Please design the yellow outer face of the mower's rear wheel. It should recall a vintage car's wheel, and it also clamps the tyre.

Heights count outward from the rim's outer face. The tyre's lip, 4.3 mm thick, lies on that face from 104 mm radius, and its side wall begins at 110.5 mm. The disc must pinch the lip. Eight posts on the rim, on a 192 mm circle, end at 2 mm and take 3.5 mm tapping screws with 6.6 mm heads. In the middle, the axle's screw head ends at 10.8 mm and must stay reachable. A snap cap, 41 mm across, closes that opening: its hooks stand on a 34 mm circle and catch 7 mm below the cap's underside.

Sun, rain and grass all season; 6,000 a year.

ASA keeps its colour in the sun, and the number a year suits an injection mould. The wall is 2.4 mm.

The disc is 220 mm across, just inside the tyre's side wall. Its edge lies 4 mm above the rim, so the eight screws squeeze the 4.3 mm lip by 0.3 mm. Hollow bosses reach down to the rim's posts and stop the squeeze there. The screw heads sit sunk in them.

The face rises gently from 9 mm near the edge to 12.5 mm at the middle, which puts the cap 1.7 mm above the axle's screw head. The 34 mm opening has a collar that ends 7 mm below the face, and the cap's hooks catch under it.

Sixteen rounded ridges, 1.8 mm proud, give the look of spokes. They end at about 88 mm radius, short of the screws. Solid ridges would make the moulding 4.2 mm thick there, 1.75 times the wall beside them, and invite sinks and voids. So each ridge has a round groove in its back, 1.8 mm deep and 4 mm wide, which leaves 2.4 mm under the crest and 2.0 mm at the ridge's foot. The groove is widest at its mouth, so it slides off the mould's core.

CAD program (build123d, mm):

```python
"""Wheel disc. z runs outward; the rim's outer face, from which the brief counts heights, lies at z = 34."""

import math
from build123d import *

DRAFT = 1
DISC_R, DISC_WALL, DISC_EDGE_Z, DISC_RIBS, DISC_SCREWS, DISC_SCREW_R = 110, 2.4, 38, 16, 8, 96
DISC_DISH = [(106, 43), (21, 46.5)]
DISC_SEAT_Z, DISC_POST_Z = 39, 36
DISC_EYE_R = 17
DISC_EYE_Z = 39.5


def tan(degrees):
    return math.tan(math.radians(degrees))


def polar(radius, degrees):
    return radius * math.cos(math.radians(degrees)), radius * math.sin(math.radians(degrees))


def circle_of(radius, count, start=0):
    return [polar(radius, start + k * 360 / count) for k in range(count)]


def outline(points, plane=Plane.XY):
    """A flat face inside straight lines."""
    return plane * Face(Wire.make_polygon([Vector(*p) for p in points]))


def half_section(profile):
    """A flat face inside straight lines; a point's third number rounds its corner."""
    face = outline([point[:2] for point in profile])
    for r, z, radius in (point for point in profile if point[2:]):
        face = face.fillet_2d(radius, [face.vertices().sort_by_distance((r, z, 0))[0]])
    return face


def turned(profile, at=(0, 0, 0)):
    """A half section of (radius, z) points, revolved about z."""
    return Pos(*at) * Solid.revolve(Plane.XZ * half_section(profile), 360, Axis.Z)


def cone(d, z0, z1, draft=0, at=(0, 0)):
    """A round pin or boss, d across at z0, that narrows toward z1."""
    return turned([(0, z0), (d / 2, z0), (d / 2 - abs(z1 - z0) * tan(draft), z1), (0, z1)], (*at, 0))


def disc_form(depth=0):
    (edge_r, edge_z), (eye_r, eye_z) = DISC_DISH
    return turned([(0, DISC_EDGE_Z - depth), (DISC_R - depth, DISC_EDGE_Z - depth), (DISC_R - 0.3 - depth, edge_z - 1.6 - depth / 2), (edge_r + 2 - depth / 2, edge_z - 0.3 - depth), (edge_r, edge_z - depth),
                   (eye_r, eye_z - depth), (0, eye_z - depth)])


DISC_POSTS = circle_of(DISC_SCREW_R, DISC_SCREWS)

(edge_r, edge_z), (eye_r, eye_z) = DISC_DISH
slope = math.degrees(math.atan2(eye_z - edge_z, edge_r - eye_r))
with BuildPart() as ridge:
    with BuildSketch(Plane.XY):
        with Locations((36, 0)):
            SlotCenterToCenter(56, 7)
        split(bisect_by=Plane.XZ)
    revolve(axis=Axis.X)
with BuildPart() as groove:
    with BuildSketch(Plane.XY):
        with Locations((36, 0)):
            SlotCenterToCenter(56, 4)
        split(bisect_by=Plane.XZ)
    revolve(axis=Axis.X)
with BuildPart() as disc:
    add(disc_form())
    with PolarLocations(0, DISC_RIBS):
        add(Pos(eye_r, 0, eye_z - 1.7) * Rot(0, slope, 0) * Rot(-90, 0, 0) * ridge.part)
    add(disc_form(DISC_WALL), mode=Mode.SUBTRACT)
    with PolarLocations(0, DISC_RIBS):
        add(Pos(eye_r, 0, eye_z - DISC_WALL - 0.2) * Rot(0, slope, 0) * Rot(-90, 0, 0) * groove.part, mode=Mode.SUBTRACT)  # cores the ridges; its axis lies under the back, so that it draws
    add([cone(12, edge_z - 1, DISC_POST_Z, 2, at) for at in DISC_POSTS] + [cone(2 * DISC_EYE_R + 3.6, eye_z - 1, DISC_EYE_Z, DRAFT)])
    add(cone(2 * DISC_EYE_R, DISC_EYE_Z, eye_z, -DRAFT), mode=Mode.SUBTRACT)
    add([cone(7.6, DISC_SEAT_Z, 46, -3, at) for at in DISC_POSTS] + [cone(3.8, 30, 46, 0, at) for at in DISC_POSTS], mode=Mode.SUBTRACT)

result = disc.part
```
